- Stiffens a drone's thin deck lengthwise, from the hub's posts to a gas-driven soil sampler at the tail. One lies under each side.
- It lies against the deck's underside, which is pocketed between level ribs and keeps its full 6 mm at the screws. Datum: front post screw. M3 screws on one straight line at 0, 68.6 and 222.3 mm (the tail).
- The sampler stands 34 mm behind the tail screw. Its recoil puts 105 N upwards on each side.
- A lane between foam blocks leaves 8 mm outboard of the screw line and 7 mm inboard.
- The same piece should fit left and right.
- Wet use, fresh water.
- 4 a year.

If the deck does no more than keep the piece from bending sideways, the recoil bends it at the second post: 105 N x 188 mm = 19.7 N·m. A flat strip in this narrow lane would need a lot of metal, so depth has to do the work.

A 20 x 10 x 1.5 mm aluminium angle puts its 20 mm leg downwards and its 10 mm flange against the deck. At the screw hole the section has about 1,520 mm⁴, and the stress at the leg's tip is 154 MPa, below the 170 MPa at which 6063-T6 may yield.

The holes lie 6.5 mm from the leg's outer face, which keeps screw heads clear of the leg and the angle inside the lane.

There are four holes, placed alike from both ends. One stays empty, but the piece turns round to fit either side. It is sawn to 236 mm with 45 degree ends, drilled in a jig and anodised.

The model, in CadQuery:

```python
"""Keel, drawn upside down: z = 0 lies against the deck, and the leg points to +z.

x = 0 is the middle of its length, y = 0 the leg's outer face. The front post screw takes an end hole, 111.1 mm from the middle.
"""

import math
import cadquery as cq

SIDES = (1, -1)
M3_CLEAR = 3.4
CLAMP_HOLES = 25
ROOT_CLAMPS = (61, 86)


def polar(r, angle, across=0.0):
    """The point r along a ray at that angle, and so far to its left."""
    c, s = math.cos(math.radians(angle)), math.sin(math.radians(angle))
    return (r * c - across * s, r * s + across * c)


POST_Y = polar(ROOT_CLAMPS[0], 45, -CLAMP_HOLES / 2)[1]
DECK_W = 320
DECK_Y = 38
TAIL_BEAM = 20
TAIL_Y = DECK_Y + (DECK_W - TAIL_BEAM) / 2
KEEL_H, KEEL_W, KEEL_T, KEEL_L, KEEL_GAUGE = 20, 10, 1.5, 236, 6.5
KEEL_Y = (TAIL_Y - POST_Y) / 2
KEEL_HOLES = [(s * (KEEL_Y + k * POST_Y), KEEL_GAUGE) for s in SIDES for k in SIDES]  # the same from both ends, so that it fits either side

keel = (
    cq.Workplane("XZ")
    .polyline([
        (-KEEL_L / 2, 0),
        (KEEL_L / 2, 0),
        (KEEL_L / 2 - KEEL_H, KEEL_H),
        (-KEEL_L / 2 + KEEL_H, KEEL_H),
    ])
    .close()
    .extrude(-KEEL_W)
    .cut(
        cq.Workplane("XY", origin=(0, KEEL_T, KEEL_T))
        .box(KEEL_L, KEEL_W, KEEL_H, centered=(True, False, False))
    )
    .cut(cq.Workplane("XY").pushPoints(KEEL_HOLES).circle(M3_CLEAR / 2).extrude(KEEL_H))
)

result = keel
```
